The body of an upright air cylinder that hangs below a flange and guides a piston. Depths count from its top face; the front is -y.

- Piston of 63 mm bore, with its underside between 51 and 81 mm deep.
- The flange's spigot, 62.95 mm, enters 21 mm. Four M8 screws on a 56.5 mm square reach 13.5 mm in.
- Two air ducts arrive at x ±8.5, y -37.7. One feeds the bore 23 mm deep, the other 81.5 mm deep. Both need a second G1/8 opening at the lower end, closed by plugs 6 mm long.
- A cap, 63.9 mm across, fills 84 to 94 mm deep. It enters from below with an O-ring and rests on a DIN 472 circlip 64 x 2.
- Magnetic switches for T-slot 8 on three sides.
- Loads: 10 bar, and 15.7 kN sideways from the piston 44 mm deep.
- Room: 120 mm below the flange.
- 5 to 60 °C, dust; 1,500 a year.

Slots, ducts and screw holes all run lengthwise, so I extrude the section in 6063-T6, about 160 m a year. It is sawn, bored and anodised. The section is 75 mm square with six switch slots. A 7 mm rib on the front gives the 5 mm ducts their wall.

The length is 107 mm. The 13 mm below the cap holds the circlip and, under its groove, the lower ports. They are threaded 8 mm deep. Beside the groove, only 0.3 mm of wall would remain between it and a G1/8 thread.

The lower bore is 64 mm and ends 0.2 mm above the cap in a step, which keeps the cap from moving up. A 30 degree ramp above the circlip's groove leads the cap's O-ring out of that groove as the cap goes in.

Two 3 mm cross drillings join ducts and bore. They start at the rib's front, where 3.45 mm seats take pressed balls.

The part in build123d (millimetres):

```python
"""Barrel. The origin is on the bore's axis at the lower end, z up; the top face, from which depths count, is at z = 107."""

import math
from build123d import *

PORT_D = 9.728
PORT_CORE = 8.8
M8 = 8
M8_CORE = 6.8
LEAD_IN = 0.5
BORE = 63
BARREL, BARREL_L = 75, 107
BARREL_FACE, BARREL_FLAT, BARREL_R = 67.5, 42, 1  # front face, flat of each faceted side, corner radius
RIB_H, RIB_TOP, RIB_ROOT = 7, 26.5, 32.5
SLOT_AT, SLOT_MOUTH, SLOT_W, SLOT_DEEP, SLOT_LIP, SLOT_R = 15.5, 5.3, 6.5, 5, 1.5, 0.4  # type 8 switch slot
TIE_SQUARE = 56.5
TIE_THREAD = 17
PORT_SPACING = 17
PASSAGE_D, PASSAGE_Y = 5, -37.7  # air passages along the rib
CROSS_HOLES = [(-PORT_SPACING / 2, 84), (PORT_SPACING / 2, 25.5)]  # x, z: into the upper and the lower chamber
CROSS_D, CROSS_DEEP = 3, 17
PLUG_BALL_SEAT = 3.45
PLUG_BALL_DEEP = 3.2
LOW_PORT_THREAD = 8
LOW_PORT_DRILL = 9.5
CAP_BORE, CAP_BORE_L = 64, 23.2
BORE_CLIP_GROOVE = (67, 11, 2.15)  # DIN 472 64 x 2
RAMP_D, RAMP_ANGLE = 65.4, 30  # leads the cap's O-ring out of the circlip's groove, on its unloaded flank
RAMP_Z, RAMP_L = BORE_CLIP_GROOVE[1] + BORE_CLIP_GROOVE[2], (RAMP_D - CAP_BORE) / 2 / math.tan(math.radians(RAMP_ANGLE))
UP = (Align.CENTER, Align.CENTER, Align.MIN)


def chamfered(points):
    """A turned outline as plain (diameter, height) points: a corner that has a third value is cut at 45 degrees."""
    out = []
    for k, (d, z, *cut) in enumerate(points):
        if not cut:
            out.append((d, z))
            continue
        for other in (points[k - 1], points[(k + 1) % len(points)]):
            run = math.hypot((other[0] - d) / 2, other[1] - z)
            out.append((d + (other[0] - d) * cut[0] / run, z + (other[1] - z) * cut[0] / run))
    return out


def half_section(outside, inside=None):
    """The face that is revolved about Z: between two outlines, or from the axis to one."""
    inside = inside or [(0, outside[0][1]), (0, outside[-1][1])]
    with BuildSketch(Plane.XZ) as sketch:
        with BuildLine():
            Polyline(*[(d / 2, z) for d, z in chamfered(outside + inside[::-1])], close=True)
        make_face()
    return sketch.sketch


def groove_section(groove, from_d):
    """The face of a groove, from its floor out (or in) to the diameter from_d."""
    d, z, width = groove
    return half_section([(from_d, z), (from_d, z + width)], [(d, z), (d, z + width)])


def drilled(*steps, point=140):
    """The face of a blind hole that runs down from z = 0 in steps of (diameter, depth), and ends in the drill's point."""
    outline, top = [], 0
    for d, deep in steps:
        outline += [(d, -top), (d, -deep)]
        top = deep
    return half_section(outline, [(0, 0), (0, -top - d / 2 / math.tan(math.radians(point / 2)))])


def bored(*steps, point=140):
    """The same hole as a solid, to be placed and subtracted."""
    with BuildPart() as hole:
        revolve(drilled(*steps, point=point), Axis.Z)
    return hole.part


def rounded_outline(corners):
    """A face on XY from corners (x, y, radius)."""
    with BuildSketch() as sketch:
        with BuildLine():
            Polyline(*[c[:2] for c in corners], close=True)
        make_face()
        for radius in {c[2] for c in corners}:
            fillet([v for v in sketch.vertices() if any(c[2] == radius and math.dist(c[:2], (v.X, v.Y)) < 1e-6 for c in corners)], radius)
    return sketch.sketch


def mirrored(right):
    """The corners of a whole outline from those of its right half."""
    return right + [(-x, y, r) for x, y, r in right[::-1]]


def switch_slot(at):
    """Corners of one slot as (along the face, from the axis), in the direction of rising 'along'."""
    half = [(SLOT_MOUTH / 2, 0), (SLOT_MOUTH / 2, SLOT_LIP), (SLOT_W / 2, SLOT_LIP + SLOT_R), (SLOT_W / 2, SLOT_DEEP)]
    return [(at - u, BARREL / 2 - v) for u, v in half] + [(at + u, BARREL / 2 - v) for u, v in half[::-1]]


BARREL_CORNERS = mirrored([(RIB_TOP / 2, -BARREL / 2 - RIB_H, BARREL_R), (RIB_ROOT / 2, -BARREL / 2, BARREL_R), (BARREL_FACE / 2, -BARREL / 2, BARREL_R),
                           (BARREL / 2, -BARREL_FLAT / 2, BARREL_R), *[(v, u, SLOT_R) for at in (-SLOT_AT, SLOT_AT) for u, v in switch_slot(at)],
                           (BARREL / 2, BARREL_FLAT / 2, BARREL_R), (BARREL_FACE / 2, BARREL / 2, BARREL_R), *[(u, v, SLOT_R) for u, v in switch_slot(SLOT_AT)[::-1]]])
TIES = [(sx * TIE_SQUARE / 2, sy * TIE_SQUARE / 2) for sx, sy in ((1, 1), (-1, 1), (-1, -1), (1, -1))]
PASSAGES = [(x, PASSAGE_Y) for x, _ in CROSS_HOLES]
RIB_FRONT = -BARREL / 2 - RIB_H
FRONT = (90, 0, 0)
UNDER = (180, 0, 0)

with BuildPart() as barrel:
    extrude(rounded_outline(BARREL_CORNERS), BARREL_L)
    revolve(half_section([(CAP_BORE + 2 * LEAD_IN, 0), (CAP_BORE, LEAD_IN), (CAP_BORE, RAMP_Z), (RAMP_D, RAMP_Z), (CAP_BORE, RAMP_Z + RAMP_L),
                          (CAP_BORE, CAP_BORE_L), (BORE, CAP_BORE_L), (BORE, BARREL_L - 1), (BORE + 2, BARREL_L)]), Axis.Z, mode=Mode.SUBTRACT)
    revolve(groove_section(BORE_CLIP_GROOVE, BORE), Axis.Z, mode=Mode.SUBTRACT)
    with Locations(*[(x, y, BARREL_L) for x, y in TIES]):
        CounterBoreHole(M8_CORE / 2, M8 / 2, TIE_THREAD)
    with Locations(*PASSAGES):
        Cylinder(PASSAGE_D / 2, BARREL_L, align=UP, mode=Mode.SUBTRACT)
    with Locations(*[Location((x, y, 0), UNDER) for x, y in PASSAGES]):
        add(bored((PORT_D, LOW_PORT_THREAD), (PORT_CORE, LOW_PORT_DRILL)), mode=Mode.SUBTRACT)
    with Locations(*[Location((x, RIB_FRONT, z), FRONT) for x, z in CROSS_HOLES]):
        add(bored((PLUG_BALL_SEAT, PLUG_BALL_DEEP + 2), (CROSS_D, CROSS_DEEP)), mode=Mode.SUBTRACT)

result = barrel.part
```
